Datum: the rope's plane, z = 0; plus is to the front.
- Carries the drive wheel of a cable camera dolly, and joins it to belt pulley and brake.
- Two 10 x 26 x 8 bearings, inner faces at z = ±22.35
- Wheel hub: bore 12.02, held by a 3 mm cross pin at z = -17.8
- Pulley: bore 8, from z = 38 to 69, with two M5 set screws at z = 62, 90 degrees apart
- Brake rotor: bore 10, for a 3 x 3 x 16 key, z = -35 to -53; the brake's closed end is at z = -53.7
- Loads: 475 N from the rope at z = 0; 6.3 N m peak from the pulley; about 250 N of belt pull at z = 46; 4 N m from the brake
- The rear bearing has to pass over the brake's seat
- Outdoors, showers
- 20 a year

Everything slides on from the ends, so the shaft is thickest in the middle: 12 mm under the wheel, with shoulders at ±22.35 for the bearings. The journals are 10.01 mm, a light press, because the inner rings turn under a steady load. Behind the rear journal the brake's seat drops to 9.98 mm, so that the bearing slides over it.

In bending the front journal is worst: 250 N of belt pull, 20 mm out from the bearing, gives 5,000 N mm, or 51 MPa. The 8 mm pulley end is the weak place. Its two flats, 0.6 mm deep, leave a round core of 6.8 mm, and 6.3 N m makes about 100 MPa of shear there, against some 140 at yield.

303 stainless resists rain and cuts cleanly. The shaft is turned in a collet; then the flats and a 1.8 mm deep keyway are milled, and the pin hole is drilled. It ends at z = -52.5, clear of the brake's end, and at 72 in front, just past the pulley.

The model, in FreeCAD:

```python
"""Drive shaft."""

import FreeCAD as App
import Part
from FreeCAD import Vector


SHAFT_BEARING = (10, 26, 8)
LEAD_IN = 0.3
GAP, PLATE_T = 60, 3
OUTER = GAP / 2 + PLATE_T
HUB_PIN_D, HUB_PIN_AT = 3, 17.8  # ISO 8752 spring pin through hub and shaft
SHAFT_D, STUB_D, SHAFT_END, SHAFT_FLAT = 12, 8, 72, 0.6
HOUSING_LIP_T = 2.5
END_FLOAT = 0.15  # of each outer ring in its housing: the posts that space the plates are held to 0.1
BEARING_OUT = OUTER - HOUSING_LIP_T - END_FLOAT
BEARING_IN = BEARING_OUT - SHAFT_BEARING[2]
BRAKE_BORE = 10
BRAKE_STUB_END, KEY, KEY_SEAT, KEY_AT = 52.5, (16, 3, 3), 1.8, 43.5  # DIN 6885 A
PULLEY_BACK = 38
BIG_SET_AT = 24
SET_ANGLES = (90, 0)


def half_section(points):
    """The half section of a round piece, from (radius, height) corners."""
    corners = [Vector(r, 0, z) for r, z in points]
    return Part.Face(Part.makePolygon(corners + corners[:1]))


SHAFT_SHOULDER, SHAFT_JOURNAL = BEARING_IN, (SHAFT_BEARING[0] + 0.01) / 2  # m5: the inner rings turn under the rope's load
SHAFT_FRONT = [(SHAFT_D / 2, SHAFT_SHOULDER - LEAD_IN), (SHAFT_D / 2 - LEAD_IN, SHAFT_SHOULDER), (SHAFT_JOURNAL, SHAFT_SHOULDER), (SHAFT_JOURNAL, PULLEY_BACK - LEAD_IN),
               (SHAFT_JOURNAL - LEAD_IN, PULLEY_BACK), (STUB_D / 2, PULLEY_BACK), (STUB_D / 2, SHAFT_END - 0.6), (STUB_D / 2 - 0.6, SHAFT_END)]
BRAKE_STUB = (BRAKE_BORE - 0.02) / 2  # the rear bearing slides over it
SHAFT_REAR = [(BRAKE_STUB - 0.6, -BRAKE_STUB_END), (BRAKE_STUB, 0.6 - BRAKE_STUB_END), (BRAKE_STUB, -BEARING_OUT - 1), (SHAFT_JOURNAL, -BEARING_OUT - 0.4), (SHAFT_JOURNAL, -SHAFT_SHOULDER),
              (SHAFT_D / 2 - LEAD_IN, -SHAFT_SHOULDER), (SHAFT_D / 2, LEAD_IN - SHAFT_SHOULDER)]
FLAT_AT, FLAT_L = PULLEY_BACK + BIG_SET_AT, 8
KEY_FLOOR = BRAKE_STUB - KEY_SEAT


def key_seat():
    length, width = KEY[:2]
    r = width / 2
    low, high = -KEY_AT - length / 2, -KEY_AT + length / 2
    a = Vector(KEY_FLOOR, -r, low + r)
    b = Vector(KEY_FLOOR, -r, high - r)
    c = Vector(KEY_FLOOR, r, high - r)
    d = Vector(KEY_FLOOR, r, low + r)
    return Part.Face(Part.Wire([
        Part.LineSegment(a, b).toShape(),
        Part.Arc(b, Vector(KEY_FLOOR, 0, high), c).toShape(),
        Part.LineSegment(c, d).toShape(),
        Part.Arc(d, Vector(KEY_FLOOR, 0, low), a).toShape(),
    ]))


profile = half_section([(0, SHAFT_REAR[0][1]), *SHAFT_REAR, *SHAFT_FRONT, (0, SHAFT_END)])
shaft = profile.revolve(Vector(0, 0, 0), Vector(0, 0, 1), 360)

for angle in SET_ANGLES:  # for the pulley's set screws
    flat = Part.makeBox(STUB_D, STUB_D, FLAT_L, Vector(STUB_D / 2 - SHAFT_FLAT, -STUB_D / 2, FLAT_AT - FLAT_L / 2))
    flat.rotate(Vector(0, 0, 0), Vector(0, 0, 1), angle)
    shaft = shaft.cut(flat)

shaft = shaft.cut(Part.makeCylinder(HUB_PIN_D / 2, SHAFT_D + 2, Vector(0, -SHAFT_D / 2 - 1, -HUB_PIN_AT), Vector(0, 1, 0)))
shaft = shaft.cut(key_seat().extrude(Vector(KEY[2], 0, 0)))

result = shaft.removeSplitter()
Part.show(result)
```
